Stone insulates, so the metal parts on a granite beam need a common earth on its flat rear face. Heights count from the beam's underside, all on one vertical line.
- Two M6 studs come out at 145 and 282.5 mm, each in the middle of a 22 mm hole in the stone. Nuts go on from behind.
- A black anodised aluminium plate lies on the beam, its rear edge flush with the stone. It has an M4 thread in that edge at 356.35 mm, and its top is at 362.7 mm. Nothing may stand above that.
- The lower stud also takes the ring terminal of a 1.5 mm² earth wire.
- Clean room, 20 °C, no motion.
- 12 a year.

One flat strip can join all three points, because stone and plate edge lie in one plane. It is cut by laser from 3 mm copper sheet and tinned, so that the contacts stay bright. The plate's anodised coat insulates, so its edge must be bared where the strip covers it, 30 mm wide, before the strip is screwed on.

The stone's holes set the width, not the current. The nuts pull the strip against the mouths of 22 mm holes, so at 30 mm wide it bears on 4 mm of stone at each side. Beside a stud hole that leaves (30 − 6.6) × 3 = 70 mm² of copper, far more than the 1.5 mm² wire.

The strip runs from 130 mm, 15 below the lower stud, up to 362.2 mm, 0.5 below the plate's top. The holes are 6.6 mm for the studs and 4.5 mm for the M4 screw, which leaves 3.6 mm of copper above the top hole.

The M4 screw's play in its hole lets the strip sit up to 0.25 mm too high. A strip that ended level with the plate's top could stand above it by that much. Ending 0.5 mm lower, it reaches 362.45 mm at most, and the other 0.25 mm is left for errors in the cut and in the thread's height.

The model, in build123d:

```python
"""Earth bar. Links the two studs with the plate on the beam; z counts from the beam's underside."""

from build123d import *

RIGHT, BACK, UP = Vector(1, 0, 0), Vector(0, 1, 0), Vector(0, 0, 1)
CLEAR = {2: 2.4, 3: 3.4, 4: 4.5, 5: 5.5, 6: 6.6, 8: 9, 10: 11, 12: 13.5}
BRIDGE_H = 350
GROOVE_TOP = 265
UPPER_STRIP = (800, 20, 35)
EARTH_BAR_X, EARTH_BAR_W, EARTH_BAR_T = -300, 30, 3  # on the rear face
EARTH_BAR_DROP = 0.5  # of its top end below the plate's top, for the M4 screw's play
TRACK_EARTH, STRIP_EARTH = (EARTH_BAR_X, 145), (EARTH_BAR_X, GROOVE_TOP + UPPER_STRIP[2] / 2)  # studs through the stone
TOP_PLATE_T = 12.7
FOOTED = (Align.CENTER, Align.CENTER, Align.MIN)


def about(size, middle=0):
    return middle - size / 2, middle + size / 2


def facing(at, way, x=None):
    """The place at a point whose z axis points along way."""
    return Location(Plane(origin=Vector(at), z_dir=way, x_dir=x))


def section_plane(axis, at):
    return {"X": Plane.YZ.offset(at), "Y": Plane.XZ.offset(-at), "Z": Plane.XY.offset(at)}[axis]


def push(sketch, axis, span, mode):
    extrude(sketch, amount=max(span) - min(span), dir={"X": RIGHT, "Y": BACK, "Z": UP}[axis], mode=mode)


def block(x, y, z, r=0, axis="Z", mode=Mode.ADD):
    """A block between limits; its edges along axis have the radius r."""
    spans = {"X": x, "Y": y, "Z": z}
    span = spans.pop(axis)
    u, v = spans.values()
    with BuildSketch(section_plane(axis, min(span))) as section:
        with Locations((sum(u) / 2, sum(v) / 2)):
            Rectangle(abs(u[1] - u[0]), abs(v[1] - v[0]))
        if r:
            fillet(section.vertices(), r)
    push(section.sketch, axis, span, mode)


def bosses(points, way, d, length, mode=Mode.ADD):
    with Locations(*[facing(point, way) for point in points]):
        Cylinder(d / 2, length, align=FOOTED, mode=mode)


def holes(points, way, d, depth):
    bosses(points, way, d, depth, Mode.SUBTRACT)


with BuildPart() as bar:
    block(about(EARTH_BAR_W), (0, EARTH_BAR_T), (TRACK_EARTH[1] - EARTH_BAR_W / 2, BRIDGE_H + TOP_PLATE_T - EARTH_BAR_DROP))
    holes([(0, 0, z) for _, z in (TRACK_EARTH, STRIP_EARTH)], BACK, CLEAR[6], EARTH_BAR_T)
    holes([(0, 0, BRIDGE_H + TOP_PLATE_T / 2)], BACK, CLEAR[4], EARTH_BAR_T)

result = bar.part
```
